Each of a drone's four control servos lies in a pocket in the underside of a thin wing or tail panel. The lid closes the pocket and holds the servo in.

Datum: x along the chord from the servo's shaft, y along the span from the plane of the pushrod's balls. The pocket's mouth is 46.6 wide in x and runs from y = -1.3 to 51.3. The servo's flat side lies against the lid. Its three lugs, with posts for 2.2 mm screws behind them, are at x, y = ±18.5, 14 and 0, 46.

The servo's arm comes out through the lid. It is 6 wide, lies between y = 2.5 and 5, and swings ±20 degrees about a shaft 5 above the lid's inner face. The arm can push with 45 N at its ball.

The outside is in the airflow at 40 m/s, in rain. 80 a year.

A flat sheet does all of this, so the lid is cut by laser from 5052-H32. One millimetre is stiff enough between three screws and hardly stands in the air.

It measures 46 x 52 with R2 corners, which leaves 0.3 mm all round in the pocket. The three 2.5 mm holes lie over the servo's lugs, so the same screws hold lid and servo, and the lid clamps the lugs against their posts.

The arm needs the only other opening. At the lid's outer face, 6 mm from the shaft, a swing of 20 degrees moves its middle by 2.2 mm, and half its width adds 3.2. It reaches 5.4 mm from the centre. A slot 16 long leaves 2.6 mm beyond that for a servo that sits slightly turned. The slot is 4 mm wide, 0.75 mm clear of the arm on each side, so little rain gets in.

CAD program (FreeCAD, mm):

```python
"""Servo lid."""

import FreeCAD as App
import Part
from FreeCAD import Vector

ARM_T = 2.5
SERVO_LUGS = [(-18.5, 14), (18.5, 14), (0, 46)]
LID_W = 46
LID_SPAN = (-1, 51)
LID_T = 1
BALL_L = 5
CLEARANCE = {2: 2.4, 2.2: 2.5, 2.9: 3.2, 3: 3.4, 4: 4.5}


def rounded_plate(width, height, radius, y):
    """Plate of the lid's thickness, centred on (0, y), with rounded corners."""
    plate = Part.makeBox(width, height, LID_T, Vector(-width / 2, y - height / 2, 0))
    corners = [e for e in plate.Edges if e.BoundBox.ZLength > LID_T / 2]
    return plate.makeFillet(radius, corners)


lid = rounded_plate(LID_W, LID_SPAN[1] - LID_SPAN[0], 2, sum(LID_SPAN) / 2)
lid = lid.cut(rounded_plate(16, ARM_T + 1.5, 1, (BALL_L + ARM_T) / 2))
for x, y in SERVO_LUGS:
    lid = lid.cut(Part.makeCylinder(CLEARANCE[2.2] / 2, LID_T, Vector(x, y, 0)))

result = lid
Part.show(result)
```
